- Two of these guide the upright pivot on which a thruster of an underwater vehicle swings, 15° each way. One goes into each end of a post.
- Datum: the post's top face. The post is 68 mm long, with a 26 mm bore right through; its end faces are 34 mm across inside their chamfers.
- The pivot is 19.94 mm in diameter. Its head lies above the post and a lever below it, 72.4 mm apart. The thruster must not rattle up and down by more than 0.5 mm.
- A thrust of 390 N acts level, 82 mm above the datum, from any side. The thruster's weight rests on the upper joint.
- Works in sea water to 2,000 m, without grease.
- 96 a year.

The thrust line stands above the post, so the upper bush carries more than the thrust. With bushes reaching 10 mm into each end, their centres are 58 mm apart, and the upper one sees 390 × 145 / 58 = 975 N. Over 20 × 10 mm that is 4.9 MPa, easy for acetal. Acetal also runs wet without grease and hardly swells.

A 2 mm flange at each end keeps the pivot's head and the lever off the metal post: 72.4 − 68 − 4 leaves 0.4 mm of end play. At 31 mm across, the flange stays inside the post's chamfer.

The outside is 26.09 mm, a press fit, with a 0.6 mm chamfer to start it. Pressing closes the bore by about as much, so I turn it to 20.16; it ends near 20.07, 0.13 mm wider than the pivot. Bore and seat are turned in one chucking, which keeps them concentric.

CAD program (CadQuery, mm):

```python
"""Pivot bush."""

import cadquery as cq

PIVOT_D, PIVOT_BUSH, BUSH_L, BUSH_FLANGE = 20, 26, 10, 2
BUSH_PLAY = 0.16    # in the bore of an acetal bush, before it is pressed in

bore = PIVOT_D
outside = PIVOT_BUSH
flange = 31
length = BUSH_L

inner, outer = (bore + BUSH_PLAY) / 2, (outside + 0.09) / 2
bush = (
    cq.Workplane("XZ")
    .polyline([
        (inner, -length),
        (outer - 0.6, -length),
        (outer, -length + 0.6),
        (outer, 0),
        (flange / 2, 0),
        (flange / 2, BUSH_FLANGE - 0.8),
        (flange / 2 - 0.8, BUSH_FLANGE),
        (inner + 0.5, BUSH_FLANGE),
        (inner, BUSH_FLANGE - 0.5),
    ])
    .close()
    .revolve(360, (0, 0, 0), (0, 1, 0))
)

result = bush
```
